Lid of a drone's slide-in battery cartridge; 60,000 a year. Datum: the cartridge's middle height, y rearward, mm.

What it meets:
- Lower tray at z 0, with 3.8 sockets, floor z -1.6, at (±9.9, -27.6) and (±4.1, 26.9). Thread-forming 1.7 mm screws come from below.
- Cells: 25.5 x 45.5 x 14.2, lying on the tray's floor at z -7.8, front y -23.1. They may swell by 10%. Foam pads 24 x 4.5 x 2 cushion them: two on the bulkhead, and two under this lid's roof at y -19.35 and 18.65.
- Plug: body 10.2 x 5.2 behind the front wall, nose 8.4 x 3.6 through it, two 1.6 leads to the cells.
- Latch piece: fills the rear from y 22.45; bosses at (±3.3, 31.9), top z 6.1. Screws of the same 1.7 mm enter these from above, through the lid.
- The aircraft's door: 28.4 x 18. The cartridge must enter it blind, front first, and stop at y -32.

A hard landing throws the cells forward with about 1.5 N.

Swelling sets the height. Cells 14.2 mm deep plus 10% need 15.6 mm, so with 1 mm skins the whole case is 17.6 mm high. This lid is its upper 8.8 mm, moulded in ABS and drawn straight up.

That height leaves nothing for the two pads under a flat roof: fully swollen cells reach z 7.8, the roof's underside, and would press on the lid through foam crushed solid. So the roof has a pocket 25 x 5 mm and 0.4 mm deep over each of these pads, under a skin of 0.6 mm. The foam then keeps 0.4 mm at full swelling; soft foam, at most a tenth of it plastic, would be solid only at 0.2 mm. New cells, whose top is at z 6.4, still squeeze it by 0.2 mm.

It is 28 mm wide, which leaves 0.2 mm a side in the door. A 1.3 mm chamfer along the front edge and rounded corners find the opening.

A full-width bulkhead at y -24.5 takes the cells' end through the foam, so a landing doesn't push them into the plug. It also backs the plug's body, and a notch passes the leads.

Four bosses, 3.6 mm across with 1.35 mm pilots, reach 1.6 mm below the joint into the tray's sockets, so they locate the halves as well as fasten them. The front two are tied to the bulkhead.

Behind y 22.35 the side walls stop and only the roof goes on, to cover the latch piece. Two screw seats there meet its bosses.

CAD program (CadQuery, mm):

```python
"""Battery upper half."""

import math
import cadquery as cq

WALL = 1.0
DRAFT = 0.6
PILOT_D = 1.35
PILOT_LAND = 2.8
CLEAR_D = 1.9
BOSS_D, WELL_D, WELL_BOSS_D = 3.6, 3.5, 5.3
PLAY = 0.2  # of a moulded spigot or slot
SEAT = 1.2  # the most plastic under a screw's head, which the clearance hole must pass; this lid has 1.0
CASE_W = 28
CASE_H = 17.6
CASE_FRONT = -32
CASE_REAR = 36.2
CASE_LEAD = 1.3
BULKHEAD_Y = -24.5
CASE_SCREWS = [(-9.9, -27.6), (9.9, -27.6), (-4.1, 26.9), (4.1, 26.9)]
TOP_SCREWS = [(-3.3, 31.9), (3.3, 31.9)]
BAR_Y = 22.45
XT30_NOSE = (8.4, 3.6, 5.4)
PADS_Y, PAD_POCKET = (-19.35, 18.65), (25, 5, 0.4)  # the foam pads under the roof, and the pocket over each: width, length, depth


def tan(degrees):
    return math.tan(math.radians(degrees))


def oblong(u0, u1, v0, v1, h0=0.0):
    """A rectangle between two corners, at height h0."""
    return cq.Workplane("XY", origin=((u0 + u1) / 2, (v0 + v1) / 2, h0)).rect(u1 - u0, v1 - v0)


def rib(u0, u1, v0, v1, height):
    """A block on XY that widens with the draft toward its top."""
    grow = 2 * height * tan(DRAFT)
    return oblong(u0, u1, v0, v1).workplane(offset=height).rect(u1 - u0 + grow, v1 - v0 + grow).loft()


def turned(points, at=(0, 0)):
    """An outline of (radius, height) revolved about a vertical axis."""
    return cq.Workplane("XZ", origin=(*at, 0)).polyline(points).close().revolve(360, (0, 0, 0), (0, 1, 0))


def pilot(h0, h1, at=(0, 0)):
    """A screw's pilot hole that opens at h0: a lead-in, a straight land, then draft."""
    r = PILOT_D / 2
    points = [(0, h0), (r + 0.2, h0), (r, h0 + 0.2), (r, h0 + PILOT_LAND), (r - (h1 - h0 - PILOT_LAND) * tan(0.8), h1), (0, h1)]
    return turned(points, at)


def well(seat, mouth, at=(0, 0)):
    """The room for a screw's head, from its seat out to mouth, and the clearance hole beyond the seat."""
    r, past = WELL_D / 2, seat - SEAT - 0.1
    points = [(0, mouth), (r + (mouth - seat) * tan(DRAFT), mouth), (r, seat), (CLEAR_D / 2, seat), (CLEAR_D / 2, past), (0, past)]
    return turned(points, at)


CASE_JOINT = -1.6
TOP_PAD = 2.7


def case_nose(inset=0.0):
    """What lies behind the chamfer that leads the case into the door."""
    y, z = CASE_FRONT + CASE_LEAD + inset * math.sqrt(2), CASE_H / 2
    points = [(y - z - 1, -1), (y + 1, z + 1), (CASE_REAR + 1, z + 1), (CASE_REAR + 1, -1)]
    return cq.Workplane("YZ").polyline(points).close().extrude(CASE_W, both=True)


def case_half():
    """A tray, open behind the cells, where the latch piece closes it."""
    x, z = CASE_W / 2, CASE_H / 2
    front, rear = CASE_FRONT, CASE_REAR - 1.2
    shape = cq.Sketch().rect(CASE_W, rear - front).vertices("<Y").fillet(1.5)
    half = (
        cq.Workplane("XY", origin=(0, (front + rear) / 2, 0))
        .placeSketch(shape)
        .extrude(z, taper=DRAFT)
        .intersect(case_nose())
    )

    front, rear = CASE_FRONT + WALL, BAR_Y + 1
    shape = cq.Sketch().rect(CASE_W - 2 * WALL, rear - front).vertices().fillet(0.5)
    room = cq.Workplane("XY", origin=(0, (front + rear) / 2, 0)).placeSketch(shape).extrude(z - WALL, taper=DRAFT)
    half = half.cut(room.intersect(case_nose(WALL)))
    half = half.cut(oblong(-x - 1, x + 1, BAR_Y - 0.1, CASE_REAR).extrude(z - WALL, taper=DRAFT))

    # The plug's nose passes the front wall; a bulkhead, notched for the leads, backs the plug and takes the pack's whole end
    nose = (XT30_NOSE[0] + PLAY) / 2
    half = (
        half.cut(oblong(-nose, nose, CASE_FRONT - 1, CASE_FRONT + 1.5).extrude((XT30_NOSE[1] + PLAY) / 2))
        .union(rib(0.5 - x, x - 0.5, BULKHEAD_Y - WALL, BULKHEAD_Y, z - 0.5))
        .cut(oblong(-3.6, 3.6, BULKHEAD_Y - 2, BULKHEAD_Y + 1).extrude(1.1))
    )

    for at, boss in zip(TOP_SCREWS, CASE_SCREWS[2:]):
        dx, dy = boss[0] - at[0], boss[1] - at[1]
        pad = cq.Workplane("XY", origin=(*at, z - TOP_PAD)).circle(WELL_BOSS_D / 2).extrude(TOP_PAD - 0.5)
        web = (
            cq.Workplane("XY", origin=(at[0] + dx / 2, at[1] + dy / 2, z - TOP_PAD))
            .slot2D(math.hypot(dx, dy) + 3, 3, math.degrees(math.atan2(dy, dx)))
            .extrude(TOP_PAD - 0.5)
        )
        half = half.union(pad).union(web).cut(well(z - (TOP_PAD - WALL), z + 1, at))
    return half


half = case_half()
top = CASE_H / 2 - 0.5
for x, y in CASE_SCREWS:
    r = BOSS_D / 2
    boss = [(0, CASE_JOINT), (r, CASE_JOINT), (r + (top - CASE_JOINT) * tan(DRAFT), top), (0, top)]
    half = half.union(turned(boss, (x, y)))
    if y < 0:
        half = half.union(rib(x - 1.3, x + 1.3, y, BULKHEAD_Y - 0.5, top))
    half = half.cut(pilot(CASE_JOINT, CASE_JOINT + 6.4, (x, y)))

# Pockets in the roof, which leave the foam pads some thickness over fully swollen cells
(width, length, depth), roof = PAD_POCKET, CASE_H / 2 - WALL
for y in PADS_Y:
    half = half.cut(oblong(-width / 2, width / 2, y - length / 2, y + length / 2, roof - 1).extrude(1 + depth, taper=DRAFT))

result = half
```
